A tube of sealant is squeezed between two plates in a pair of pliers. This one rocks freely on a rod and has no spring. All sizes are from the rod's axis.

1. The rod is 4 mm in diameter and held between two ears, 77 mm apart inside, which lean in slightly under load.
2. The opposing flat face lies 5.5 mm below the axis when the pliers are shut, and the two plates must then meet flat. It lies 10.5 mm below when they are open. Shut, it runs from 18 mm behind the rod to 53 mm ahead. It is 72 mm wide, but from about the rod back it narrows evenly to 60 mm.
3. Tipped back by a thumb with the pliers open, the plate must leave at least 20 mm at the front for the tube.
4. The tube is up to 63.5 mm wide. Its tail is to be pinched first, and its wall must not be cut.
5. The tube pushes back with 440 N, at worst 660 N.
6. Paint adds 0.07 mm a face; 50,000 are needed each year.

The rod has to sit above a flat pressing face, so the part becomes a tray: a floor 5.5 mm below the axis, with sides turned up to carry the rod. It is pressed from 2 mm S355. The sides also stiffen the floor.

The tray reaches 15.5 mm behind the rod and 39 mm ahead. With the short end at the tail, the heel bites first and the long end then comes down on the paste. Tipped onto its heel, the tray opens 32.5° and leaves 23 mm under the nose. The square rear corners of the sides then dip 1 mm below the opposing face; they stand 68 mm apart and pass outside it, as it has narrowed to about 65 mm there.

Heel and nose are bent up at 6.5 mm outside radius, so the tube meets no cut edge. These lips are 64 mm wide, just over the tube. Slots at the four corners keep their bends clear of the side bends.

Over the sides the tray measures 75.2 mm, leaving 0.9 mm to each ear. The 4.4 mm rod holes just run into the bends, so they are pierced after forming. Painted, they run with about 0.25 mm of play.

The part in CadQuery (millimetres):

```python
"""Rocking plate."""

import cadquery as cq

YOKE_T = 3
YOKE_W = 83
TRAY_T, TRAY_HEEL, TRAY_NOSE = 2, -15.5, 39
TRAY_W = YOKE_W - 2 * YOKE_T - 1.8  # runs free when coated, even as the ears lean in under load
TRAY_FACE = -5.5
SIDE_R, SIDE_REAR, SIDE_FRONT = 1.6, -13, 34.5
LIP_R, LIP_W, LIP_TOP, LIP_CORNER = 4.5, 64, 3, 1.8
SIDE_ROOT = TRAY_W / 2 - TRAY_T - SIDE_R
FLOOR_REAR, FLOOR_FRONT = TRAY_HEEL + TRAY_T + LIP_R, TRAY_NOSE - TRAY_T - LIP_R
SLOT_W = SIDE_ROOT - LIP_W / 2
ROD_HOLE = 4.4
SIDE_FLANGE = [(SIDE_FRONT, 3, 4), (0, 6.5, 12), (SIDE_REAR, 2.5, 3)]


def channel(length, width, height, t, radius):
    """A U along x, bent from sheet t with that inside radius, standing on z = 0."""
    centered = (True, True, False)
    outer = cq.Workplane().box(length, width, height, centered=centered).edges("|X and <Z").fillet(radius + t)
    inner = (
        cq.Workplane(origin=(0, 0, t))
        .box(length, width - 2 * t, height, centered=centered)
        .edges("|X and <Z")
        .fillet(radius)
    )
    return outer.cut(inner)


side = (
    cq.Workplane("XZ")
    .polyline([(SIDE_REAR, TRAY_FACE), (SIDE_FRONT, TRAY_FACE), *[corner[:2] for corner in SIDE_FLANGE]])
    .close()
    .extrude(TRAY_W, both=True)
)
for x, z, radius in SIDE_FLANGE:
    side = side.edges(cq.selectors.NearestToPointSelector((x, 0, z))).fillet(radius)

tray = (
    channel(2 * TRAY_NOSE, TRAY_W, 10 - TRAY_FACE, TRAY_T, SIDE_R)
    .translate((0, 0, TRAY_FACE))
    .intersect(side)
    .cut(cq.Workplane("XZ").circle(ROD_HOLE / 2).extrude(TRAY_W, both=True))
)

# Heel and nose lips, with a relief slot at each corner
opening = cq.Workplane().rect(2 * TRAY_NOSE, LIP_W).extrude(TRAY_FACE)
slots = (
    cq.Workplane()
    .pushPoints([(x, side * (LIP_W + SLOT_W) / 2) for x in (FLOOR_REAR - SLOT_W, FLOOR_FRONT + SLOT_W) for side in (-1, 1)])
    .slot2D(3 * SLOT_W, SLOT_W)
    .extrude(TRAY_FACE)
)
lips = (
    channel(LIP_W, TRAY_NOSE - TRAY_HEEL, LIP_TOP - TRAY_FACE, TRAY_T, LIP_R)
    .rotate((0, 0, 0), (0, 0, 1), 90)
    .translate(((TRAY_HEEL + TRAY_NOSE) / 2, 0, TRAY_FACE))
)
tray = tray.cut(opening).cut(slots).union(lips)
tray = tray.edges("|X").edges(">Z").fillet(LIP_CORNER)

result = tray
```
